A bait hopper tips with a steel hinge rod that runs along its outside. Something must fill the space between the two where they are bolted together.

Measured from the rod's axis:

- The rod is 8 mm in diameter, with a flat 3 mm from the axis. The flat is 102 mm long and 5.2 mm wide.
- The hopper's ABS wall, 1.8 mm thick, lies parallel to that flat, 7 mm from the axis. It is flat for about 110 mm.
- Two M3 screws, 84 mm apart and centred on the flat, pass through wall and rod.
- The rod turns the hopper with 0.35 N m, and with 2 N m if it jams.
- Wet bait and lake water; 300 a year.

Tightened straight onto a flat only 5.2 mm wide, the thin hopper wall would dent and rock. This spacer fills the gap of 7 - 3 = 4 mm and is 10 mm wide, so the wall bears on nearly twice the width of the flat.

It is 100 mm long: that covers both screws with 8 mm beyond each centre, and stays within the rod's 102 mm flat.

ABS can be cemented to the hopper, so the piece stays put while the rod is offered up. It is a plain plate with two 3.4 mm holes and rounded corners, routed from 4 mm sheet. A laser would melt the edges of ABS and give off poisonous fumes, hydrogen cyanide among them. The sheet sets the thickness, and no mould is needed.

The model, in build123d:

```python
"""Hopper pad. x runs along the rod; z = 0 lies on the rod's flat, 3 mm from its axis, and z points to the hopper's wall."""

from build123d import *

CLEARANCE = {3: 3.4, 4: 4.5, 5: 5.5}  # holes for screws
HOPPER_SIDES = (62.5, 94, 7)  # from the middle of the rod: at its height to the far wall and to each end inside; square to the outside of the wall beside the rod
HOPPER_SCREW_PITCH = 84
ROD_FLAT = 3  # from its axis
HOPPER_PAD = (10, 100, HOPPER_SIDES[2] - ROD_FLAT)

width, length, thickness = HOPPER_PAD
with BuildPart() as pad:
    with BuildSketch():
        RectangleRounded(length, width, 2)
        with GridLocations(HOPPER_SCREW_PITCH, 0, 2, 1):
            Circle(CLEARANCE[3] / 2, mode=Mode.SUBTRACT)
    extrude(amount=thickness)

result = pad.part
```
